Please design the arm that holds a wafer carrier, 0.9 kg at 500 °C, out from its lift in vacuum. It must keep heat and RF from the lift. Distances run from the carrier's axis.

Free end, on top: hub 34 across with a spigot 8 x 3; two 3 mm pins, 3.2 long, 12.5 either side of the arm's line; three M4 threads on radius 10, at 60, 180 and 300° from the arm.

Root, at 148, underneath: steel cap 46 across; three M4 threads on radius 15, the first pointing outward, whose screws wear insulating bushes 6 across; two 3 mm dowels, 5 high, 17 either side of the line. A hoop rises to 2 below the cap's top.

A 1.5 mm thermocouple sheath runs from the axis to the root and leaves downward as a 3 mm stem. The spring under its tip seats 3.5 below the arm's top. An RF strap lies on top; lamps shine from below. 150 a year.

Alumina insulates against RF, conducts far less heat than aluminium and stands 500 °C. The arm is cut to outline before firing; afterwards both faces are ground and the holes diamond drilled.

It is a flat beam, 22 x 8 mm, between pads of 34 and 46 mm, with 8 mm fillets. The thermocouple lies in a groove 3 wide and 6 deep in the top, so the lamps don't shine straight on it. That leaves two legs of 9.5 x 8 mm: 9 N x 125 mm / 203 mm³ = 5.5 MPa at the root, little for alumina.

Metal outgrows ceramic when hot, and a tight second pin could crack it. At the root one dowel therefore has a 3.05 mm hole and the other a slot 3.8 long. At the hub, both pins stand in slots 4 mm long, and the spigot's 8.1 mm socket does the centring. The same socket is 3.5 deep, so its floor seats the spring.

The model, in FreeCAD:

```python
"""Susceptor arm. Alumina keeps the susceptor's heat and RF from the bellows; the floor of the spigot's socket seats the thermocouple's spring."""

from math import cos, radians, sin
import FreeCAD as App
import Part
from FreeCAD import Vector

CLEAR = {3: 3.4, 4: 4.5, 5: 5.5, 6: 6.6}
ARM_Z = 41
ARM_T = 8
ARM_W = 22
ARM_PAD_D = 46
HUB_D = 34
HUB_SCREW_R = 10
ARM_BUSH_HOLE = 6.2
HUB_SPIGOT = (8, 3.3)
HUB_PIN_R = 12.5
HUB_SLOT = (4, 3.05, 4)
DOWEL_HOLE = 3.05
CAP_PIN_R = 17
DOWEL_SLOT_L = 3.8  # the arm's second dowel stands in a slot, which lets the hot steel cap outgrow the ceramic
PROBE_SPRING_Z = 45.5
PROBE_GROOVE = (3, 6)
PROBE_ROOT_HOLE = 4.5
LIFT_R = 148
CAP_SCREW_R = 15
CENTRE = [(0, 0)]


def polar(r, angle):
    return (r * cos(radians(angle)), r * sin(radians(angle)))


def circle_of(r, count, start=0):
    return [polar(r, start + 360 * k / count) for k in range(count)]


def upright_edges(shape, z0, z1):
    """The edges centred halfway between two heights."""
    return [e for e in shape.Edges if abs(e.CenterOfMass.z - (z0 + z1) / 2) < 0.01]


def slab(x0, x1, y0, y1, z0, z1, r):
    """A box between two heights, with its upright edges rounded."""
    box = Part.makeBox(x1 - x0, y1 - y0, z1 - z0, Vector(x0, y0, z0))
    return box.makeFillet(r, upright_edges(box, z0, z1))


def rods(d, z0, z1, at=CENTRE):
    return [Part.makeCylinder(d / 2, z1 - z0, Vector(x, y, z0)) for x, y in at]


HUB_PINS = circle_of(HUB_PIN_R, 2, 90)
CAP_PINS = circle_of(CAP_PIN_R, 2, 90)
HUB_SCREWS = circle_of(HUB_SCREW_R, 3, 60)
CAP_SCREWS = circle_of(CAP_SCREW_R, 3)


def arm_outline(wide):
    """A beam between a pad under the susceptor's hub and a pad on the bellows cap."""
    hub = Part.makeCylinder(HUB_D / 2, ARM_T)
    beam = Part.makeBox(LIFT_R, wide, ARM_T, Vector(0, -wide / 2, 0))
    pad = Part.makeCylinder(ARM_PAD_D / 2, ARM_T, Vector(LIFT_R, 0, 0))
    plan = hub.fuse(beam).fuse(pad).removeSplitter()
    corners = [e for e in upright_edges(plan, 0, ARM_T) if abs(e.CenterOfMass.y) > 1]
    return plan.makeFillet(8, corners)


def at_root(spots):
    return [(LIFT_R + x, y) for x, y in spots]


def arm_holes():
    """Diameter and places of the holes for the hub's screws and for the bushes at the root."""
    return [(CLEAR[4], HUB_SCREWS), (ARM_BUSH_HOLE, at_root(CAP_SCREWS))]


def arm_grooves():
    """The thermocouple lies in a groove that faces away from the lamps, and that the ground strap covers; two slots take the hub's pins."""
    (wide, deep), (long, slot, slot_deep) = PROBE_GROOVE, HUB_SLOT
    grooves = [slab(-wide / 2, LIFT_R, -wide / 2, wide / 2, ARM_T - deep, ARM_T + 1, 1)]
    for x, y in HUB_PINS:
        grooves.append(slab(x - slot / 2, x + slot / 2, y - long / 2, y + long / 2, ARM_T - slot_deep, ARM_T + 1, 1))
    return grooves


def dowel_slot(x, y):
    """A slot along the arm's width, with round ends."""
    r = DOWEL_HOLE / 2
    s = DOWEL_SLOT_L / 2 - r
    a, b = Vector(x + r, y - s, 0), Vector(x + r, y + s, 0)
    c, d = Vector(x - r, y + s, 0), Vector(x - r, y - s, 0)
    sides = [
        Part.LineSegment(a, b),
        Part.Arc(b, Vector(x, y + s + r, 0), c),
        Part.LineSegment(c, d),
        Part.Arc(d, Vector(x, y - s - r, 0), a),
    ]
    return Part.Face(Part.Wire([side.toShape() for side in sides])).extrude(Vector(0, 0, ARM_T))


slot, hole = at_root(CAP_PINS)
cuts = arm_grooves()
cuts += rods(HUB_SPIGOT[0] + 0.1, PROBE_SPRING_Z - ARM_Z, ARM_T)
for d, spots in [*arm_holes(), (DOWEL_HOLE, [hole]), (PROBE_ROOT_HOLE, at_root(CENTRE))]:
    cuts += rods(d, 0, ARM_T, spots)
cuts.append(dowel_slot(*slot))

arm = arm_outline(ARM_W)
for tool in cuts:
    arm = arm.cut(tool)

result = arm.removeSplitter()
Part.show(result)
```
